A hollow shaft takes a belt's drive into the strain wave gear that twists a robot's forearm. Positions run along the axis from the gear's mounting face, forward positive:

- Pulley, 19.5 mm bore, pressed on: −45.5 to −34.5 mm
- Lip seal for a 20 mm shaft: −12.5 to −8.5
- Ball bearing 20 × 32 × 7: −7 to 0
- Wave generator, 22 mm bore, pressed on: 2 to 18
- Ball bearing 20 × 32 × 7, whose outer ring slides in the forearm: 31 to 38
- Lip seal for a 20 mm shaft: 39.5 to 43.5; the housing is relieved to 45.5

The generator and the first bearing go on from the pulley's end, the second bearing from the front. The shaft then enters the two seals, which already sit in their housings. A 15 mm cable tube runs right through and must never touch the shaft.

It turns at 2400 rpm and carries 0.8 Nm at peak, in grease. Make 300 a year.

Tube and bearings leave little metal between them: a 17 mm bore clears the tube by 1 mm all round, and the pulley's seat can't exceed the 20 mm bearing. That seat has the thinnest wall that carries torque, 1.27 mm. At 0.8 Nm it sees 800 × 9.77 / 6080 = 1.3 MPa, so torque is no concern.

Wear under the seals is. I turn the shaft from 42CrMo4 tube, harden it, and grind seats and seal tracks in one holding so that they run true to each other.

From the pulley's end the diameters rise: 19.53 for the pulley, 19.96 for the seal, 20.01 for the bearing, 22.03 for the wave generator, then a 23.5 mm collar. Each piece slides freely over the steps before its own seat. The generator stops against the collar, and the rear bearing against the 22 mm step. The front bearing goes on from the other end against the collar's far side. The shaft is 89 mm long.

Plain edges could damage the seals as the shaft enters them: a 0.3 mm chamfer on the front end would start at 19.36 mm, wider than a relaxed lip, and a square step from 19.53 to 19.96 would be an edge 0.2 mm high that can cut the rear one. So both ends have a smooth taper that starts at 18 mm and is 2 mm long, and that step has a taper 1 mm long, cut into the 19.96 mm side. The bore's end chamfers are only 0.1 mm, which leaves each end a rim 0.4 mm wide. The front lip runs at about 40.5 mm, 1 mm clear of its taper. The tapered step can't stop the pulley, so that is pressed on last, until it is flush with the shaft's end. The end's taper leaves it 9 of its 11 mm to grip, where 0.8 Nm needs only 800 / 9.77 = 82 N of friction.

The model, in build123d:

```python
"""J4 input shaft; J4 is the axis that twists the forearm. Z runs forward along the shaft, and the gear's mounting face lies at z = 59."""

from dataclasses import dataclass
from math import cos, radians, sin, tan
from build123d import *

LEAD_IN = 0.5
SLIP = 0.04
HUB_PRESS = 0.03
K5 = 0.01  # interference of a bearing's inner ring
PITCH = {2: 0.4, 2.5: 0.45, 3: 0.5, 4: 0.7, 5: 0.8, 6: 1, 8: 1.25, 10: 1.5}


def polar(r, angle, x=0, y=0):
    return (x + r * cos(radians(angle)), y + r * sin(radians(angle)))


def circle_of(pcd, count, first=0):
    return [polar(pcd / 2, first + 360 * k / count) for k in range(count)]


GEAR17 = dict(od=80, spline=60, spline_t=10, ring=11, long=31, race=63, cup=43, bore=22, inner=circle_of(54, 12), outer=circle_of(74, 12, 15), keep=[], m=3, o_rings=(46, 66))
TWIST_GEAR_X = 59
TWIST_FACE_X = TWIST_GEAR_X + GEAR17["long"]
TWIST_TUBE_D = 15
TWIST_PULLEY_SEAT = 19.5
INPUT_SEAL_DEEP = 12.5
BELT_W = 6
PULLEY_W = 11
PULLEY_FLANGE = 1
PULLEY_NOSE = 1.5
TWIST_BELT_X = 15


def outline(plane, points, r=0):
    """A polygon on the plane; a third number rounds that corner, r all the others."""
    area = sum(a[0] * b[1] - a[1] * b[0] for a, b in zip(points, [*points[1:], points[0]]))
    with BuildSketch() as sketch:
        Polygon(*[p[:2] for p in (points if area > 0 else points[::-1])], align=None)
        for x, y, *own in points:
            if radius := own[0] if own else r:
                fillet(sketch.vertices().sort_by_distance((x, y, 0))[0], radius)
    return plane * sketch.face()


@dataclass
class Holes:
    """Holes below the plane: "drill", "tap", "ream", or "flat" for counterbores and spot faces. jig: drilled in a jig, with a long drill."""
    name: str
    plane: Plane
    spots: list
    d: float
    depth: float
    kind: str = "drill"
    jig: bool = False

    @property
    def drill(self):
        """Diameter and full depth of the first drill."""
        if self.kind == "tap":
            return self.d - PITCH[self.d], self.depth + 2 * PITCH[self.d]
        return (self.d - 0.2, self.depth + (0 if self.jig else 1)) if self.kind == "ream" else (self.d, self.depth)

    def solids(self):
        d, depth = self.drill
        point = 0 if self.kind == "flat" else d / 2 / tan(radians(59 if self.jig else 70))
        steps = [(self.d / 2, -self.depth), (d / 2, -self.depth)] if d != self.d else []
        section = Face(Wire.make_polygon([(r, 0, z) for r, z in dict.fromkeys([(0, 0), (self.d / 2, 0), *steps, (d / 2, -depth), (0, -depth - point)])]))
        hole = Solid.revolve(section, 360, Axis.Z)
        return [hole.moved(self.plane.location * Pos(*spot)) for spot in self.spots]


def machine(features):
    """Takes the features out of the part that is being built."""
    for feature in features:
        tools = feature.solids()
        for tool in [tools] if isinstance(feature, Holes) else tools:
            add(tool, mode=Mode.SUBTRACT)


@dataclass
class Turned:
    """A turned shape along Z from start. outside and inside list each diameter with the z at which it ends; outer corners are chamfered where the step is more than 0.3 high, and mouths are radii at the ends of the bore. bore_edge is the bore's chamfer; tapers give, for the z of an outer corner, the diameter at which a taper starts there and its length."""
    start: float
    outside: list
    inside: list = ()
    edge: float = LEAD_IN
    mouths: tuple = (0, 0)
    bore_edge: float = LEAD_IN
    tapers: dict = ()

    def contour(self, steps, outward):
        """(diameter, z) along the outside (outward = 1) or the bore (-1)."""
        points, z = [], self.start
        edge = self.edge if outward > 0 else self.bore_edge
        for k, (d, end) in enumerate(steps):
            for at, way, other in ((z, 1, k - 1), (end, -1, k + 1)):
                drop = outward * (d - steps[other][0]) / 2 if 0 <= other < len(steps) else 1
                c = round(min(edge, drop / 2, (end - z) / 3), 1) if d and drop > 0.3 else 0
                low, length = self.tapers[at] if outward > 0 and drop > 0 and at in self.tapers else (d - outward * 2 * c, c)
                points += [(low, at), (d, at + way * length)][::way] if length else [(d, at)]
            z = end
        return list(dict.fromkeys(points))  # a taper can start at the very corner where the step before it ends

    def section(self):
        outside, bore = ([(d / 2, z) for d, z in self.contour(*side)] for side in ((self.outside, 1), (self.inside or [(0, self.outside[-1][1])], -1)))
        for r in self.mouths:
            bore = ([(bore[1][0], bore[0][1], r)] + bore[2:] if r else bore)[::-1]
        return outline(Plane.XZ, outside + bore[::-1])


CAM_HUB = 18  # from the face of a circular spline to the far end of its wave generator
TWIST_PULLEY_X = TWIST_BELT_X + BELT_W + 1 + PULLEY_FLANGE + PULLEY_NOSE
TWIST_SHAFT_END = TWIST_FACE_X + INPUT_SEAL_DEEP
SEAL_TAPER = (18, 2)  # diameter at which the shaft's ends start, narrower than a relaxed 20 mm lip, and the taper's length
TWIST_SHAFT = Turned(TWIST_PULLEY_X - PULLEY_W, [(TWIST_PULLEY_SEAT + HUB_PRESS, TWIST_PULLEY_X), (20 - SLIP, TWIST_GEAR_X - 7), (20 + K5, TWIST_GEAR_X), (GEAR17["bore"] + HUB_PRESS, TWIST_GEAR_X + CAM_HUB),
                                                 (23.5, TWIST_FACE_X), (20 + K5, TWIST_FACE_X + 7), (20 - SLIP, TWIST_SHAFT_END)], [(TWIST_TUBE_D + 2, TWIST_SHAFT_END)], 0.3, bore_edge=0.1,
                     tapers={TWIST_PULLEY_X - PULLEY_W: SEAL_TAPER, TWIST_PULLEY_X: (TWIST_PULLEY_SEAT + HUB_PRESS, 1), TWIST_SHAFT_END: SEAL_TAPER})


def point(at, x=0, y=0, z=0):
    return [round(v, 3) for v in (at * Pos(x, y, z)).position]


def toward(at, x=0, y=0, z=1):
    return [round(v, 6) for v in (at * Pos(x, y, z)).position - at.position]


def end(copy, by, at, **more):
    return {"on": copy, "by": by, "at": point(at), "out": toward(at), "row": toward(at, 1, z=0), **more}


shape = TWIST_SHAFT
cuts = ()

with BuildPart() as piece:
    revolve(shape.section())
    machine(cuts)

result = piece.part
```
